Anyone must be able to stop a robotic mower with one press on its tail, wherever the hand lands. The button sits in a pocket; from the pocket's floor and the middle of its front edge, the pocket is 206 mm wide in front and 149 at the rear, before its corners are rounded with 5.6, and 49.7 from front to rear, with a rim that falls from 27 to 14 mm. The 3 mm floor has 7.8 mm holes at (±50, 22.1) and, in a bay ahead, at (0, -11.9). At its floor, the bay reaches from -9 to 42 across and 23.4 ahead of the front edge, and it also holds the lid's own switch at (30, -11.9). Springs 10.6 mm across stand round the outer two and push up with 3 N each at a height of 25; sealed switches at (±74, 16.1) have their tips at 13 and trip 1.5 mm lower. Above the bay, the display lid's magnet has its underside at 31 and should be held with 10 N until a press lets the lid go. Travel is 5 mm. Sun and rain; 15,000 a year.

A press at one end is one hard case. The button then rocks about the far stem, and the near switch still travels about 4 mm, well past the 1.5 it needs. That is why the stems stand at the springs and the crossed ribs that touch the switches lie further out.

The lid's magnet pulls the front edge up with 10 N, more than both springs together. A third stem, right under the magnet's seat, takes this pull and keeps the button level. It also makes a press on the rear edge the harder case: the magnet holds the front up, the button rocks about the third stem until its rear edge meets the floor, and both switches travel 5 x 28 / 61 = 2.3 mm, still past the 1.5. The mower stops, but the lid stays shut until the front is pressed down too. All three stems end flush with the underside of the floor, where a washer and a thread-forming screw hold each.

The button's own 10 x 3 magnet sits 1.5 mm below the lid's. As the button sinks by 5 mm, the gap opens and the lid comes free.

The cap is a red ASA moulding with walls of about 2.5 mm and a faceted top that stands proud of the rim. Its hem stops 5 mm above the floor, which sets the travel.

The part in build123d (millimetres):

```python
"""Stop button, drawn in its place on the mower: the middle of the pocket's front edge, at the floor, is at (0, 257.9, 197)."""

import math
from bisect import bisect
from functools import cache
from build123d import *

def around(r, count, start=0):
    """Spots on a circle."""
    return [(r * math.cos(a), r * math.sin(a)) for k in range(count) for a in [math.radians(start + 360 * k / count)]]


DRAFT = 1.0
WALL = 3.0
ROOT = WALL / 4
SPINE = [(-330, 134), (-250, 189), (-150, 231), (-50, 257), (50, 270), (140, 262), (220, 243), (280, 217), (325, 156)]
CAMBER = [(-330, 13), (-150, 12), (50, 11), (220, 9), (325, 13)]
ROLL_OFF = [(-330, 15), (-220, 29), (-120, 46), (-40, 43), (20, 30), (80, 12), (150, 7), (220, 11), (280, 38), (325, 55)]
CAMBER_X, ROLL_X, ROLL_SPAN = 130, 110, 100
PANEL = 2.3
CENTRE_EDGE = [(-330, 76), (-250, 89), (-100, 114), (0, 126), (100, 132), (200, 128), (260, 115), (330, 85)]
SHOULDER_EDGE = [(-330, 106), (-250, 113), (-100, 131), (0, 139), (100, 141), (200, 141), (330, 143)]
HATCH_Y = -102
LID_Y = 257
BUMPER_OUT = [(0, 7.5), (1, 7.5), (2, 8), (3, 6), (3.9, 0.5), (4.5, 0), (6, 0)]
STOP_PLAN = (LID_Y + 1.5, 102, 307, 74)
STOP_RIM, STOP_TOP, STOP_FLOOR, STOP_TRAVEL = (224, 211), 235, 197, 5
STOP_STEMS = [(-50, 280), (50, 280)]
STOP_SEAT = 222
SWITCHES = [(74, 274, 0.5), (-74, 274, 0.5), (30, 246, 4)]
SWITCH_Z = STOP_FLOOR - WALL
SWITCH_TIP = 16.5
CATCH_Y, CATCH_GAP = (HATCH_Y + 13, LID_Y - 11), (4.5, 1.5)  # pairs of magnets that keep hatch (3 N) and lid (10 N) shut
CATCH_STEM, CATCH_FLOOR = (0, CATCH_Y[1]), 2.5  # the stop button's third stem, which takes the pull of the lid's magnet, and the floor of the boss over it
MAGNET_SEAT = 10.1  # for glued magnets 10 x 3


def lean(height, draft=DRAFT):
    return abs(height) * math.tan(math.radians(draft))


def peg(d, z0, z1, at=(0, 0), draft=0.6):
    """A boss or cored hole, d across at z0, that tapers toward z1."""
    plane = Plane((at[0], at[1], z0), x_dir=(1, 0, 0), z_dir=(0, 0, z1 - z0))
    if not draft:
        return Solid.make_cylinder(d / 2, abs(z1 - z0), plane)
    return Solid.make_cone(d / 2, d / 2 - lean(z1 - z0, draft), abs(z1 - z0), plane)


def rod(d, z0, z1, at=(0, 0)):
    return peg(d, z0, z1, at, 0)


def banded(*bands):
    """A solid lofted band by band, each through its own sections and from where the last one ends."""
    sides = [face for sections in bands for face in Shell.make_loft(sections).faces()]
    return Solid(Shell([Face(bands[0][0]), *sides, Face(bands[-1][-1])])).fix()


def outline(corners, radius=0.0, grow=0.0):
    """A counterclockwise polygon, moved outward by grow, with round corners."""
    points, wire = [Vector(*c) for c in corners], []
    for a, b, c in zip(points[-1:] + points, points, points[1:] + points[:1]):
        u, v = (b - a).normalized(), (c - b).normalized()
        p = b + (u + v).cross(Vector(0, 0, 1)) * (grow / (1 + u.dot(v)))
        r = radius + math.copysign(1, u.cross(v).Z) * grow if radius else 0
        back = r * math.tan(math.acos(u.dot(v)) / 2)
        wire.append((p - u * back, p + v * back, u))
    edges = []
    for (start, end, way), (following, _, _) in zip(wire, wire[1:] + wire[:1]):
        edges += [Edge.make_tangent_arc(start, way, end), Edge.make_line(end, following)] if radius else [Edge.make_line(end, following)]
    return Wire(edges)


def block(corners, z0, z1, radius=0.0, grow=0.0, draft=DRAFT):
    """A drafted prism that has its size at z0 and tapers toward z1."""
    if not draft:
        return Solid.extrude(Face(Pos(0, 0, z0) * outline(corners, radius, grow)), (0, 0, z1 - z0))
    return Solid.make_loft([Pos(0, 0, z0) * outline(corners, radius, grow), Pos(0, 0, z1) * outline(corners, radius, grow - lean(z1 - z0, draft))], ruled=True)


def rib(a, b, z0, z1, thick=2.0, draft=0.6):
    """A rib from a to b with its root at z0."""
    a, b = Vector(*a), Vector(*b)
    n = (b - a).normalized().cross(Vector(0, 0, thick / 2))
    return block([tuple(p)[:2] for p in (a + n, b + n, b - n, a - n)], z0, z1, draft=draft)


def cross(x, y, z0, z1):
    """Two crossed ribs with their root at z0."""
    return rib((x - 4.5, y), (x + 4.5, y), z0, z1, 1.9) + rib((x, y - 4.5), (x, y + 4.5), z0, z1, 1.9)


def upright(face, z0=0, z1=300):
    return Solid.extrude(Pos(0, 0, z0) * face, (0, 0, z1 - z0))


def faces_by_edge(part):
    sides = {}
    for face in part.faces():
        for edge in face.edges():
            sides.setdefault(edge, []).append(face)
    return sides


def creases(part, way, where=None):
    """The sharp inside (-1) or outside (1) edges of a part; where(x, y, z) chooses among them by their middles."""
    found = []
    for edge, faces in faces_by_edge(part).items():
        if len(faces) == 2 and edge.length > 0.01 and (not where or where(*edge @ 0.5)):
            first, second = (face.normal_at(edge @ 0.5) for face in faces)
            if first.get_angle(second) > 30 and way * first.cross(second).dot(edge % 0.5) > 0:
                found.append(edge)
    return found


def inside_corners(builder, where=None):
    return creases(builder.part, -1, where)


def softened(body, outside, inside=0.0, where=None):
    """The body with its inside edges rounded, and then its outside edges."""
    for way, radius in ((-1, inside), (1, outside)):
        if radius:
            body = body.fillet(radius, creases(body, way, where))
    return body


def fair(rows):
    """The natural cubic spline through rows (t, value), as a function."""
    t, v = zip(*rows)
    h, bend = [b - a for a, b in zip(t, t[1:])], [0.0] * len(t)
    for _ in range(40):
        for i in range(1, len(t) - 1):
            bend[i] = (3 * ((v[i + 1] - v[i]) / h[i] - (v[i] - v[i - 1]) / h[i - 1]) - (h[i - 1] * bend[i - 1] + h[i] * bend[i + 1]) / 2) / (h[i - 1] + h[i])

    def value(s):
        i = min(max(bisect(t, s) - 1, 0), len(h) - 1)
        b = (s - t[i]) / h[i]
        return (1 - b) * v[i] + b * v[i + 1] + (((1 - b) ** 3 - 1 + b) * bend[i] + (b**3 - b) * bend[i + 1]) * h[i] ** 2 / 6

    return value


spine, camber, roll_off, centre_edge, shoulder_edge, bumper_out = map(fair, (SPINE, CAMBER, ROLL_OFF, CENTRE_EDGE, SHOULDER_EDGE, BUMPER_OUT))


def crown(x, y, depth=0.0):
    """Height of the shell's top, or of the surface that lies depth under it."""
    if not depth:
        return spine(y) - camber(y) * (x / CAMBER_X) ** 2 - roll_off(y) * (max(abs(x) - ROLL_X, 0) / ROLL_SPAN) ** 3
    return crown(x, y) - depth * math.hypot(1, crown(x + 0.5, y) - crown(x - 0.5, y), crown(x, y + 0.5) - crown(x, y - 0.5))


def catch_z(y):
    """Underside of a flap's magnet."""
    return round(crown(0, y, PANEL) - 6.5)


def keeper_z(flap):
    """Top of the magnet that faces it: in the skirt for the hatch (0), on the stop button for the lid (1)."""
    return catch_z(CATCH_Y[flap]) - CATCH_GAP[flap]


def switch_tip(k):
    """Where the button or the lid touches that switch."""
    return SWITCH_Z + SWITCH_TIP - SWITCHES[k][2]


def stop_cap(depth):
    """The faceted crown of the stop button."""
    y0, x0, y1, x1 = STOP_PLAN

    def section(front, half_front, rear, half_rear, radius, grow, z, fall):
        plan = outline([(-half_front, front), (half_front, front), (half_rear, rear), (-half_rear, rear)], radius, grow)
        slope = Plane((0, y0, z), x_dir=(1, 0, 0), z_dir=(0, fall, 1))
        return Wire((upright(Face(plan), 150, 300) & Face.make_rect(600, 600, slope)).face().outer_wire().edges())

    hem = (*STOP_PLAN, 5, -depth, STOP_FLOOR + STOP_TRAVEL - 0.4 * depth, 0)
    rim = (*STOP_PLAN, 5, -0.4 - depth, STOP_RIM[0] + 2 - 0.5 * depth, (STOP_RIM[0] - STOP_RIM[1]) / (y1 - y0))
    roof = (y0 + 10, 72, y1 - 14, 60, 4, -0.5 * depth, STOP_TOP + 1 - depth, 0.08)
    if not depth:
        return Solid.make_loft([section(*s) for s in (hem, rim, roof)], ruled=True)
    # inside, coves join the facets
    middle = (roof[0] + 10, roof[1] - 10, roof[2] - 10, roof[3] - 10, *roof[4:])
    mix = lambda a, b, t: [p + (q - p) * t for p, q in zip(a, b)]
    cove = lambda a, b, c: [section(*mix(mix(mix(b, a, 0.15), b, k / 4), mix(b, mix(b, c, 0.15), k / 4), k / 4)) for k in range(5)]
    lower, upper = cove(hem, rim, roof), cove(rim, roof, middle)
    return banded([section(*hem), lower[0]], lower, [lower[-1], upper[0]], upper)


@cache
def make_stop_button():
    foot, hem, roof, catch = STOP_FLOOR - 3, STOP_FLOOR + STOP_TRAVEL, STOP_TOP - 3.5, CATCH_STEM
    with BuildPart() as p:
        add(stop_cap(0))
        add(stop_cap(2.5), mode=Mode.SUBTRACT)
        add([peg(7.2, foot, roof + 1.5, at, -0.5) - peg(3.36, foot - 1, roof - 1, at, 0.5) for at in STOP_STEMS])
        add([rib((x + 3.2 * a, y + 3.2 * b), (x + 6 * a, y + 6 * b), roof + 1.5, STOP_SEAT, 1.8) for x, y in STOP_STEMS for a, b in around(1, 3, 90)])
        # Pressed at one end, the button rocks on the far stem, and the near switch still travels 4 of the 5.
        add([softened(cross(x, y, STOP_TOP, switch_tip(k)), 0, ROOT) & stop_cap(1.2) for k, (x, y, _) in enumerate(SWITCHES[:2])])
        fillet(inside_corners(p, lambda x, y, z: any(2.5 < math.dist((x, y), at) < 8 and z > STOP_SEAT + 0.1 for at in STOP_STEMS)), 0.5)
        # the lid's catch, which sinks with the button and lets the lid go
        add([peg(14.4, hem, keeper_z(1), catch), *[rib((x, catch[1] + 5), (x, STOP_PLAN[0] + 1.5), hem, keeper_z(1) - 4) for x in (-3.5, 3.5)]])
        fillet(inside_corners(p, lambda x, y, z: y < STOP_PLAN[0] + 1 and z < keeper_z(1) - 5), ROOT)
        add(peg(7.2, foot, hem, catch, -0.5))
        add([rod(MAGNET_SEAT, keeper_z(1) - 3, keeper_z(1), catch), peg(8.8, keeper_z(1), hem + CATCH_FLOOR, catch), peg(3.36, foot - 1, hem + CATCH_FLOOR, catch, 0.5)], mode=Mode.SUBTRACT)
    return p.part


result = make_stop_button()
```
